To keep light loss low, a fibre ferrule must be pressed against a lens block with 7.8 to 11.8 N for the life of an optical module. From the block's front face to the rear shoulder of the ferrule's flange is 14.4 mm; the flange is 7 wide and 3 high, and a 4 mm wide rubber sleeve with the fibres leaves its middle. A barb, 2 wide and 0.65 high, stands 0.35 out of the block's front at the fibres' height. The part has to go on from above, with the board 1.8 below the fibres' axis, a roof 2.45 above it and 9.3 of width. The yearly need is 200,000.

Reach is long and headroom small, so I bridge both pieces with one bent leaf of 301 spring strip, 0.2 thick and 8.4 wide. Its top lies 2.3 above the axis, just under the roof. Each leg leans in at 25° to a knee and flares out again below it, so the clip opens itself as it is pushed down.

The knees are 13.7 apart when free and 14.4 in place. I estimate 10 N from those 0.7 mm, to be tested. The front leg has an eye that snaps over the barb. The rear leg is a fork, open 4.3 mm, which drops over the sleeve and presses on the flange at both sides. At the fork's root the stress is 10 x 1.3/(4.1 x 0.2²/6) = 480 MPa, which hard spring strip bears. The bends have an inner radius of four thicknesses.

CAD program (CadQuery, mm):

```python
"""Ferrule clip."""

import math
import cadquery as cq

LENS_FRONT = -4
LENS_BACK = 2.4
MT_L = 8
CLIP_T, CLIP_R, CLIP_W, CLIP_H, CLIP_LEAN, CLIP_TIP = 0.2, 0.8, 8.4, 2.2, 25, -1.3
CLIP_BITE = 0.7  # drawn free; sprung open by so much, it presses with 10 N
EYE_W = 2.4
EYE_ZS = (-0.4, 0.3)
FORK_W = 4.3
KNEES = [(LENS_FRONT, EYE_ZS[0]), (LENS_BACK + MT_L - CLIP_BITE, 0)]
CLIP_LEGS = [[(x + side * abs(z - knee) * math.tan(math.radians(CLIP_LEAN)), z) for z in (CLIP_TIP, knee, CLIP_H)]
             for (x, knee), side in zip(KNEES, (-1, 1))]
CLIP_PATH = CLIP_LEGS[0] + CLIP_LEGS[1][::-1]


def strip(path, thickness, r):
    """The section of a strip that is bent along path with the inner radius r."""
    section = cq.Workplane("XZ")
    # Up the left side of the path, and back down the other
    for way in (path, path[::-1]):
        points = [cq.Vector(*p) for p in way]
        runs = [(b - a).normalized() for a, b in zip(points, points[1:])]
        offsets = [cq.Vector(-u.y, u.x) * (thickness / 2) for u in runs]
        start, end = points[0] + offsets[0], points[-1] + offsets[-1]
        section = section.moveTo(start.x, start.y) if way is path else section.lineTo(start.x, start.y)
        for corner, u, v, m, n in zip(points[1:-1], runs, runs[1:], offsets, offsets[1:]):
            setback = (r + thickness / 2) * math.tan(u.getAngle(v) / 2)
            bend = corner - u * setback + m
            section = section.lineTo(bend.x, bend.y).tangentArcPoint(corner + v * setback + n, relative=False)
        section = section.lineTo(end.x, end.y)
    return section.close()


clip = strip(CLIP_PATH, CLIP_T, CLIP_R).extrude(CLIP_W / 2, both=True)
# An eye for the barb, and a fork that drops over the ferrule's boot
for (x, _), width, (low, top) in zip(KNEES, (EYE_W, FORK_W), (EYE_ZS, (-CLIP_H, CLIP_H - CLIP_R - CLIP_T / 2))):
    opening = (
        cq.Workplane("YZ", origin=(x, 0, (top + low) / 2))
        .rect(width, top - low)
        .extrude(CLIP_H, both=True)
        .edges("|X")
        .fillet(CLIP_T / 2)
    )
    clip = clip.cut(opening)

result = clip
```
